Three steel fingers spread inside the bore of a painted truck wheel to lift it. Each needs a contact piece that doesn't mark the paint.
- Wheel: bore 281 mm, disc 14 mm thick.
- The piece sits in a notch across the finger, 22 mm high and 30 mm wide. The notch's flat floor is the datum, and the bore's surface lies 9 mm from it when gripped.
- Two M4 threads in the floor, 16 mm apart across the finger, midway up the notch.
- The disc lies against the lower side of the notch.
- Force 3.1 kN at each finger, thousands of times a month.
- It wears, and must be changed on the robot with a hex key.
- 120 a year, plus spares.

Paint asks for something softer than steel, and 3.1 kN on a disc only 14 mm thick rules out rubber, which would squeeze out. Acetal does both. The contact is 14 × 30 mm less the screw holes, about 330 mm², so it bears close to 10 MPa.

The pad is 9 mm thick, 30 mm wide and 21.8 mm high, which slips into the notch with 0.2 mm to spare. Its face is curved to a radius of 130 mm, slightly tighter than the bore's 140.5. The middle touches first, and the side edges stay back by less than 0.1 mm, so they don't dig into the paint.

The M4 heads are sunk and leave 4 mm of acetal beneath them. They lie about 0.5 mm below the face, which is the wear allowed before a change. The pads are milled from sheet, as 120 a year don't justify a mould.

CAD program (CadQuery, mm):

```python
"""Finger pad. Curved to the wheel's bore, in which it bears with 10 MPa and leaves the paint whole.
The origin is on the gripper's axis, at the robot's tool flange. X points out to the bore, with the notch's floor at x = 131.5;
Z points down, with the notch's lower side at z = 257"""

import math

import cadquery as cq

CLEARANCE = {3: 3.4, 4: 4.5, 5: 5.5, 6: 6.6, 8: 9, 10: 11, 12: 13.5, 16: 17.5, 20: 22}  # ISO 273
COUNTERBORE = {4: 8, 5: 10, 6: 11, 8: 15, 10: 18, 12: 20, 16: 26}
FINGER_W = 30
NOTCH_W = 22
PAD_T = 9
PAD_R = 130
PAD_GRIP = 4
PAD_SCREW_GAP = 16
WHEEL_Z = 243
WHEEL_T = 14
WHEEL_BORE = 281

bore, middle = WHEEL_BORE / 2, WHEEL_Z + WHEEL_T - NOTCH_W / 2
corner = bore - PAD_R + math.sqrt(PAD_R**2 - (FINGER_W / 2) ** 2)

pad = (
    cq.Workplane("XY", origin=(0, 0, middle))
    .moveTo(bore - PAD_T, -FINGER_W / 2)
    .lineTo(corner, -FINGER_W / 2)
    .threePointArc((bore, 0), (corner, FINGER_W / 2))
    .lineTo(bore - PAD_T, FINGER_W / 2)
    .close()
    .extrude(NOTCH_W / 2 - 0.1, both=True)
)

# Screw holes from the joint face up through the grip, and a counterbore above it.
pad = (
    pad.copyWorkplane(cq.Workplane("YZ", origin=(bore, 0, middle)))
    .rarray(PAD_SCREW_GAP, 1, 2, 1)
    .cboreHole(CLEARANCE[4], COUNTERBORE[4], PAD_T - PAD_GRIP)
)

result = pad
```
